Close the underside of a robot's water tank, for good and watertight. Datum: floor under the robot's centre, y rearward, z up, mm.

The tank is smoked ABS, moulded open downward. Its lower rim is one flat face at z 29.1:
- front wall from y 128.2 to 130.1 and end walls from x ±101.9 to ±103.5, with outer corners of about 4;
- curved rear wall, radius 173. It is 2.5 thick above the rim's level; below, a skirt 1.3 thick runs on, so the ledge is 1.2 wide.

The robot's floor lies under the tank at z 27. At the bay's front wall, y 127.6, it has a fillet of about 1.2. The tank slides in and out over it by hand, so nothing may catch.

Inside, a suction pickup stands on your part and draws from 1 above it, so keep that area flat. Load: 42 mm of water, and rough handling when full. 100,000 a year.

Watertight for good means a weld all round, so the floor is the same smoked ABS as the tank.

Only 2.1 lie between the tank's rim and the robot's floor. The plate is 2 thick and keeps 0.1 below. The water presses with 0.4 kPa, about 2.5 N over 6,000 mm², so thickness is set by handling and welding, not by load.

Its outline stands out from the walls by 0.2 at the front and 0.5 at the ends, so their rims are fully covered. At the rear its radius is 171.5, which leaves 0.15 to the skirt.

A tongue 1.2 wide and 1.5 high runs inside the walls, with 0.1 of play at the rear and almost none at front and ends, a fit to check on the first samples. It centres the plate while it is welded and keeps melt out of the water. Inside the tongue all is flat for the pickup.

The lower front edge has a 0.8 chamfer to clear the bay's fillet. Two simple mould halves do, with the gate on the front edge.

The model, in CadQuery:

```python
"""Tank floor. A tongue centres it; the energy director round its rim melts into the seam and is not drawn"""

import cadquery as cq

WALL = 2.0
ROOT = 0.8
FLOOR_TOP = 27
BODY_R = 173
TANK_X = 104
TANK_FRONT = 128
TANK_LOW = FLOOR_TOP + 0.1
WELD_WALL, WELD_SKIRT = 2.5, 1.3  # the tank's rear wall above and below the ledge that its floor is welded to


def plate(x, front, corner, rear_r, z, height):
    """A plate from -x to x with rounded front corners, its rear edge an arc about the origin."""
    disc = cq.Workplane("XY", origin=(0, 0, z)).circle(rear_r).extrude(height)
    return (
        cq.Workplane("XY", origin=(0, (front + 200) / 2, z))
        .rect(2 * x, 200 - front)
        .extrude(height)
        .edges("|Z")
        .fillet(corner)
        .intersect(disc)
    )


floor = plate(TANK_X, TANK_FRONT, 4, BODY_R - WELD_SKIRT - 0.2, TANK_LOW, WALL)

# The front edge clears the fillet of the bay's wall
front_edge = (
    cq.Workplane("YZ")
    .polyline([(TANK_FRONT, TANK_LOW), (TANK_FRONT + ROOT, TANK_LOW), (TANK_FRONT, TANK_LOW + ROOT)])
    .close()
    .extrude(TANK_X, both=True)
)

tongue = [
    plate(TANK_X - WALL - k, TANK_FRONT + WALL + k, 2, BODY_R - WELD_WALL - k - 0.1, TANK_LOW + WALL, 1.5)
    for k in (0.1, 1.3)
]

result = floor.cut(front_edge).union(tongue[0].cut(tongue[1]))
```
